On a ship's turret, spray and ice must be kept off the rubber seal of the vertical shaft by a fixed ring under the turning drum. Take heights from the face that the ring rests on, which is 176 mm across. A register of 136 mm stands up to +6, level with the seal's face; eight M5 screws lie on a 158 mm circle from 22.5°, with a 4 mm dowel at −45° that ends at +5. The drum's underside is at +12 and it is 252 mm across. A groove in it runs from radius 114 to 124 and up to +18, leaving a lip outside. The drum may sit up to 1.5 mm low. Ice between the two can pass on 15 N m. The yearly need is 40.

Water that gets past the drum's lip must meet a wall and then a way out, always below the seal. A rib 4 mm wide rises to +15 inside the drum's groove, with 2 mm of room inside it, 4 mm outside and 3 mm above. That headroom still leaves 1.5 mm when the drum sits low.

Outside the rib the ledge falls 2 mm over 6 mm, so drips run off. It lies 3.5 mm under the drum's outer edge, too wide a gap to hold a film. With the drum 1.5 mm low only 2 mm is left, which can hold water; if that freezes, the ring must take the ice's 15 N m. Inside the rib the floor is at +5, 1 mm under the seal's face, with six 5 mm drains at radius 110 that open into free air beyond the supporting face.

All of this is round, so I turn it from 6061 bar and paint it white against salt. The floor's 5 mm takes the countersunk M5 heads flush, so nothing dams the gutter. Ice at 15 N m puts only about 24 N on each screw at radius 79.

The model, in CadQuery:

```python
"""Labyrinth ring. Z points up, and the face that the ring rests on is at Z = 84."""

import cadquery as cq
import math

BREAK = 0.5  # chamfer of turned edges, and of the cut edges that a hand meets
CLEARANCE = {5: 5.5}
SUNK_HEAD = 2.24  # ISO 10642, times the thread
NECK_SCREW_AT = -45
OIL_SEAL = (100, 120, 12)  # in the sizes of DIN 3760
UPPER_SEAT_R = 68
OIL_SEAL_Z = 78
OIL_SEAL_TOP = OIL_SEAL_Z + OIL_SEAL[2]
LABYRINTH_Z, LABYRINTH_GAP, LEDGE_FALL = 84, 3.5, 2
RIB_R = 118
RIB_W = 4
RIB_TOP = 99
GUTTER_Z, DRAINS, DRAIN_D, DRAIN_R = OIL_SEAL_TOP - 1, 6, 5, 110  # the floor inside the rib lies under the oil seal's face, and drains at any heel
DRUM_R = 126
DRUM_BOTTOM = 96
LABYRINTH_TOP = DRUM_BOTTOM - LABYRINTH_GAP


def polar(radius, degrees):
    return radius * math.cos(math.radians(degrees)), radius * math.sin(math.radians(degrees))


LABYRINTH_SCREW_R = 79
LABYRINTH_SCREW_D = 5
LABYRINTH_DOWEL_D = 4
LABYRINTH = [
    (UPPER_SEAT_R, LABYRINTH_Z), (DRUM_R, LABYRINTH_Z), (DRUM_R, LABYRINTH_TOP), (RIB_R + RIB_W / 2, LABYRINTH_TOP + LEDGE_FALL), (RIB_R + RIB_W / 2, RIB_TOP),
    (RIB_R - RIB_W / 2, RIB_TOP), (RIB_R - RIB_W / 2, GUTTER_Z), (UPPER_SEAT_R, GUTTER_Z)]

# The turned ring, with its square outer corners chamfered
ring = (
    cq.Workplane("XZ")
    .polyline(LABYRINTH).close()
    .revolve(360, (0, 0, 0), (0, 1, 0))
    .edges(cq.selectors.RadiusNthSelector(0)).chamfer(BREAK)
    .faces(">Z").edges().chamfer(BREAK)
    .faces("<Z").edges(cq.selectors.RadiusNthSelector(-1)).chamfer(BREAK)
)

# Countersunk screws, the sliding dowel hole and the drains, all from the gutter's floor
result = (
    ring.copyWorkplane(cq.Workplane("XY", origin=(0, 0, GUTTER_Z)))
    .polarArray(LABYRINTH_SCREW_R, 22.5, 360, 8)
    .cskHole(CLEARANCE[LABYRINTH_SCREW_D], SUNK_HEAD * LABYRINTH_SCREW_D, 90)
    .pushPoints([polar(LABYRINTH_SCREW_R, NECK_SCREW_AT)])
    .hole(LABYRINTH_DOWEL_D + 0.1)
    .polarArray(DRAIN_R, 30, 360, DRAINS)
    .hole(DRAIN_D)
)
```
